- Separates a live, hot resistor tube from the earthed steel plate that carries it. The same part should serve both ends.
- Tube: 60 outside, 46 bore, with a 7 mm square keyway centred 22.5 mm from the axis. Live metal begins 3 mm from its end.
- Plate: 6.6 mm hole for an M6 clamping rod, with a 4.5 mm hole 9 mm to each side. The keyway lies at 90° to that row of holes.
- The tube may turn only a few degrees.
- Air must pass from outside into the tube's bore.
- Clamped with 200 N; 100 N across the axis.
- Insulation for 600 V: 8 mm through air, 10 mm over surfaces.
- Several hundred degrees at the tube; 4,000 pieces a year.

Heat and 600 V ask for ceramic, and 4,000 a year justify a pressing die. Steatite is dry-pressed along the axis and fired, so every feature is straight in that direction and fits are loose.

A 24 mm boss, 6 mm high, stands on the plate. A 60 mm disc, 5 mm thick, takes the tube's end. That puts live metal 14 mm from the plate, and the surface path is about 3 + 5 + 18 + 6 = 32 mm.

The 44.5 mm spigot centres the tube with 0.75 mm all round. A 6 mm key and two 4 mm pegs, 2.5 mm high, limit turning to less than 5° each way. Even if one peg takes the whole 100 N, it sees only 8 MPa in shear.

Six 7 mm holes on a 16 mm radius open just outside the boss, where the 6 mm gap to the plate lets air in. They lie clear of the key.

The part in CadQuery (millimetres):

```python
"""End insulator."""

import cadquery as cq

CLEAR = {3: 3.4, 4: 4.5, 5: 5.5, 6: 6.6}  # clearance holes by thread
CORE_D = 60
CORE_BORE = 46
BOSS_D, BOSS_H, DISC_T, SPIGOT_D, SPIGOT_H = 24, 6, 5, CORE_BORE - 1.5, 5
AIR_HOLE_D, AIR_HOLE_R, AIR_HOLES = 7, 16, 6
KEY_W = 6
KEY_AT = 22.5
PEG_D, PEG_H, PEG_X = 4, 2.5, (-9, 9)

# every rim but those on the upper face of the disc is chamfered
insulator = (
    cq.Workplane("XY")
    .circle(BOSS_D / 2)
    .extrude(BOSS_H)
    .faces(">Z")
    .workplane()
    .circle(CORE_D / 2)
    .extrude(DISC_T)
    .faces(">Z")
    .workplane()
    .circle(SPIGOT_D / 2)
    .extrude(SPIGOT_H)
    .edges("%CIRCLE")
    .filter(lambda e: abs(e.Center().z - (BOSS_H + DISC_T)) > 0.1)
    .chamfer(0.8)
)

key = (
    cq.Workplane("XY", origin=(0, KEY_AT, BOSS_H + DISC_T))
    .rect(KEY_W, KEY_W)
    .extrude(SPIGOT_H)
    .edges("|Z")
    .fillet(1)
)

pegs = (
    cq.Workplane("XY")
    .pushPoints([(x, 0) for x in PEG_X])
    .circle(PEG_D / 2)
    .extrude(-PEG_H)
    .faces("<Z")
    .chamfer(0.5)
)

result = (
    insulator.union(key)
    .union(pegs)
    .faces(">Z")
    .workplane(origin=(0, 0, 0))
    .hole(CLEAR[6])
    .polarArray(AIR_HOLE_R, 0, 360, AIR_HOLES)
    .hole(AIR_HOLE_D)
)
```
